The plate at the end of a robot arm, to which users bolt their tools.

- Datum: the output face of the last reducer. The tool face must lie 22 mm in front of it.
- Reducer: 96 mm spigot, 3 mm high; eighteen M8 threads on a 126 mm circle, first at 10°; an 8 mm dowel at 0° on a 110 mm circle, standing out 10 mm. The spigot centres and the dowel sets only the angle.
- The reducer's fixed case, 188 mm across, stands 2 mm behind the datum.
- Tools: six M10 screws on a 160 mm circle, first at 90°, with a 60 mm pilot that reaches 15 mm in, and a 10 mm dowel midway between two screws, at 60° on the same circle.
- Load: 2,060 N; 720 N·m about the axis, 1,800 at peak.
- Tools are changed often; the face stays unpainted.
- Zero gauge: its 6 mm pin enters a reamed hole in the rim, 8 mm deep, at 0° and 11 mm in front of the datum.
- 400 a year.

Everything here is round about one axis, so it is a turned disc of C45, 180 mm across and 22 mm thick. The tool's holes are drilled, tapped and reamed in one set-up, so they agree with each other.

The eighteen M8 heads are sunk 10 mm and end 2 mm below the tool face. At about 28 kN each they hold 18 × 28 × 0.12 × 0.063 = 3.8 kN·m by friction, twice the peak, and the dowel carries nothing.

The six M10 threads go right through, which gives them the full 22 mm. Tool screws must not reach further into the disc than that, as the fixed case is 2 mm behind.

The 60 mm bore guides the pilot from 6 mm below the face, and ends 1 mm deeper than the pilot reaches. Behind, a 96 mm recess centres the disc on the reducer, and the 8 mm dowel enters a short radial slot so that it can't fight the spigot. Phosphate protects the steel.

The part in OpenSCAD (millimetres):

```openscad
// Tool flange.

$fn = 96;

FLANGE_REACH = 248;
EDGE = 0.5;  // chamfer on turned ends
DOWEL_TRAVEL = 1;  // the dowel of each reducer's carrier enters a radial slot, with this much room each way: the spigot centres, and the dowel sets the angle
CLEARANCE = 9;  // for M8
HEAD = 13;  // ISO 4762: across, M8
MASTER_PIN = 6;  // J1 and J3 to J6 stand at zero when a gauge's two pins enter a reamed hole on each side of the joint
MASTER_DEPTH = 8;
J6_OUT = 226;
J6_SPIGOT = 96;
FLANGE_T = FLANGE_REACH - J6_OUT;
SCREW_SEAT = 238 - J6_OUT;  // the level under their heads
DOWEL_D = 8;
DOWEL_LENGTH = 20;  // half in each piece
OUTSIDE = 180;
INSIDE = [[J6_SPIGOT, 4], [40, 6], [60, 16], [78, FLANGE_T]];  // steps (d, to) along z, from 0
TOOL_CIRCLE = 160;
TOOL_HOLE = 10;
eps = 0.01;

// Evenly spaced places on a circle.
module ring(d, count, start = 0) {
    for (k = [0 : count - 1])
        rotate([0, 0, start + 360 * k / count])
            translate([d / 2, 0, 0])
                children();
}

// Revolves the stepped blank about z, with a chamfer on each outside corner.
module blank() {
    r = OUTSIDE / 2;
    a = INSIDE[0];
    b = INSIDE[1];
    c = INSIDE[2];
    d = INSIDE[3];
    rotate_extrude($fn = 360)
        polygon([
            [r - EDGE, 0], [r, EDGE],
            [r, FLANGE_T - EDGE], [r - EDGE, FLANGE_T],
            [d[0] / 2 + EDGE, d[1]], [d[0] / 2, d[1] - EDGE], [d[0] / 2, c[1]],
            [c[0] / 2 + EDGE, c[1]], [c[0] / 2, c[1] - EDGE], [c[0] / 2, b[1]],
            [b[0] / 2 + EDGE, b[1]], [b[0] / 2, b[1] - EDGE],
            [b[0] / 2, a[1] + EDGE], [b[0] / 2 + EDGE, a[1]],
            [a[0] / 2, a[1]], [a[0] / 2, EDGE], [a[0] / 2 + EDGE, 0]
        ]);
}

// A clearance hole and its counterbore.
module screw_hole() {
    translate([0, 0, SCREW_SEAT])
        cylinder(d = HEAD + 2, h = FLANGE_T - SCREW_SEAT + eps);
    translate([0, 0, -1])
        cylinder(d = CLEARANCE, h = SCREW_SEAT + 1 + eps);
}

module dowel_slot() {
    hull()
        for (k = [-1, 1])
            translate([55 + k * DOWEL_TRAVEL, 0, -eps])
                cylinder(d = DOWEL_D, h = DOWEL_LENGTH / 2 + 1 + eps);
}

module master_hole() {
    translate([OUTSIDE / 2 - MASTER_DEPTH, 0, FLANGE_T / 2])
        rotate([0, 90, 0])
            cylinder(d = MASTER_PIN, h = MASTER_DEPTH + 1);
}

difference() {
    blank();

    ring(126, 18, 10)
        screw_hole();

    // tool threads
    ring(TOOL_CIRCLE, 6, 90)
        translate([0, 0, -3])
            cylinder(d = TOOL_HOLE, h = FLANGE_T + 3 + eps);

    // tool dowel
    ring(TOOL_CIRCLE, 1, 60)
        translate([0, 0, FLANGE_T - 15])
            cylinder(d = TOOL_HOLE, h = 15 + 1);

    dowel_slot();
    master_hole();
}
```
